We need a coloured front plate for the controls of a counter-top machine, 2,000 a year. It lies on a flat steel panel, 197 mm wide, that runs from z 237.5 to 361. Positions are x/z in mm, from the centre and up from the counter. A label below it ends at z 263.

Through it pass:

- two M3 panel screws at ±88/269, with 7 mm washers on top;
- two 8 mm lamps at −65/312.5 and −15.5/312.5, with 10 mm rims;
- a rocker switch at −39.5/287, body 26 × 11, rim 29 × 14, snapped into the panel behind;
- a thermostat's 10 mm threaded neck at 45.5/307.

The thermostat's knob is 35 mm across. It turns 270° clockwise, from 0 °C pointing straight down to 250 °C, and the plate must carry its scale. The scale has to survive daily wiping.

Daily wiping would wear a printed scale, so the marks are cut into the metal. The plate is 1 mm aluminium 5052, laser cut, painted red and then engraved. It is glued to the panel and needs no folds.

It measures 196 × 96 mm, which covers the controls and stops 1.5 mm above the label.

The scale has 51 marks, one for every 5 °C, 5.4° apart. They start at radius 18.5 mm, 1 mm outside the knob. Every tenth is 5 mm long and the others 2 mm, so the steps of 50 °C stand out. Each is 0.3 mm wide and 0.3 mm deep.

The rocker's opening is 27.2 × 12.2 mm. That leaves 0.6 mm round the switch, so the panel alone locates it, and the rim still covers the gap. The lamp and neck holes have 0.2 mm of play.

The part in CadQuery (millimetres):

```python
"""Fascia."""

import cadquery as cq

SIDES = (-1, 1)
CLEAR = {3: 3.4, 4: 4.5, 5: 5.5, 6: 6.6}
PLATE = 3
HALF = 102
BODY_TOP = 364
INNER = HALF - PLATE
FASCIA_T = 1
PANEL_SCREW_X, PANEL_SCREW_Z = 88, 269
LAMP_XS, LAMP_Z = (-65, -15.5), 312.5
ROCKER_X, ROCKER_Z, ROCKER_W, ROCKER_H = -39.5, 287, 26, 11
ROCKER_PLAY = 1.2
DIAL_X = 45.5
DIAL_Z = 307
DIAL_SWEEP = 270
TICKS = 50
TICK_R = 18.5


def tick(k):
    """Angle and length of a tick of the dial: one every 5 C, a long one every 50."""
    return -90 - k * DIAL_SWEEP / TICKS, 2 if k % 10 else 5


bottom, top = PANEL_SCREW_Z - 4.5, BODY_TOP - 3.5

fascia = (
    cq.Workplane("XZ")
    .moveTo(0, (bottom + top) / 2)
    .rect(2 * (INNER - 1), top - bottom)
    .extrude(-FASCIA_T)
    .edges("|Y")
    .fillet(1)
)

holes = (
    cq.Workplane("XZ")
    .pushPoints([(s * PANEL_SCREW_X, PANEL_SCREW_Z) for s in SIDES])
    .circle((CLEAR[3] + 0.6) / 2)
    .pushPoints([(x, LAMP_Z) for x in LAMP_XS])
    .circle(8.2 / 2)
    .pushPoints([(DIAL_X, DIAL_Z)])
    .circle(10.2 / 2)
    .pushPoints([(ROCKER_X, ROCKER_Z)])
    .rect(ROCKER_W + ROCKER_PLAY, ROCKER_H + ROCKER_PLAY)
    .extrude(-FASCIA_T)
)

ticks = cq.Workplane("XZ", origin=(DIAL_X, 0, DIAL_Z))
for angle, length in map(tick, range(TICKS + 1)):
    ticks = ticks.polarArray(TICK_R + length / 2, angle, 360, 1).rect(length, 0.3)
ticks = ticks.extrude(-0.3)

result = fascia.cut(holes).cut(ticks)
```
